- Job: the face that a carriage's rubber bumpers hit at the motor end of a linear axis. It also shields the screw's bearings from dirt.
- Datum: sole of the rail (z = 0) and its middle (y = 0).
- It lies flat on a cast aluminium bracket, which has a 23 mm bearing opening round the screw axis at z = 31, and M3 threads, 6 mm deep, at y = ±24, z = 22.5. The carriage has a 6.5 mm hole opposite each thread, with room for a screw head 3 mm high.
- The 16 mm screw turns through it at up to 3,750 rpm.
- It sits in the rail's channel: 64 mm wide, floor at z = 12, open above.
- Two bumpers, 10 mm across, land at y = ±17.5, z = 39, with up to about 3.4 kN each.
- In a hard stop four screw heads, 4.5 mm across, at y = ±24.5, z = 30.5 and y = ±18.5, z = 17, pass 2.5 mm beyond the struck face. The bracket has a 5.5 mm hole, 2 mm deep, opposite each.
- Every millimetre of thickness is lost from the travel.
- 6,000 a year.

Since the bracket backs it, this plate works in pressure and hardly in bending: 3,400 N on a 10 mm bumper is about 43 MPa. So 1 mm of DC01 is enough, and costs only 1 mm of travel. It is pierced and blanked in one die, tumbled and blackened.

The 17 mm bore leaves 0.5 mm round the turning screw, and so closes 3 mm of the 3.5 mm gap between the screw and the 23 mm opening behind it. The outline, 60 wide from z = 13 to 47, clears the channel's walls by 2 mm and its floor by 1 mm, and reaches past both bumpers.

Four 5.5 mm holes let the carriage's screw heads through in a hard stop. Two M3 screws at y = ±24, z = 22.5 hold the plate. They stand outside the bumpers' landing places, so the rubber always meets flat steel.

The model, in CadQuery:

```python
"""Stop plate. Takes the bumpers' blow and shields the fixed bearings.

Drawn flat: x and y here are the brief's y and z. The face at z = 0 lies on the bracket, and the bumpers hit the other.
"""

import cadquery as cq

SIDES = (1, -1)
CLEARANCE = {2: 2.4, 2.5: 3, 3: 3.4, 4: 4.5, 5: 5.5, 6: 7, 8: 9}
AXIS_Z = 31
STOP_W, STOP_BOTTOM, STOP_TOP, STOP_T, STOP_BORE = 60, 13, 47, 1, 17
STOP_SCREWS = [(s * 24, 22.5) for s in SIDES]
CAP_HEAD_WAY_D = 5.5
CAP_SCREWS = [(s * y, z) for y, z in ((24.5, 30.5), (18.5, 17)) for s in SIDES]  # the carriage's screw heads

result = (
    cq.Workplane("XY")
    .center(0, (STOP_BOTTOM + STOP_TOP) / 2)
    .rect(STOP_W, STOP_TOP - STOP_BOTTOM)
    .extrude(STOP_T)
    .edges("|Z")
    .fillet(2)
    .faces(">Z")
    .workplane(origin=(0, 0, 0))
    .pushPoints([(0, AXIS_Z)])
    .hole(STOP_BORE)
    .pushPoints(STOP_SCREWS)
    .hole(CLEARANCE[3])
    .pushPoints(CAP_SCREWS)
    .hole(CAP_HEAD_WAY_D)
)
```
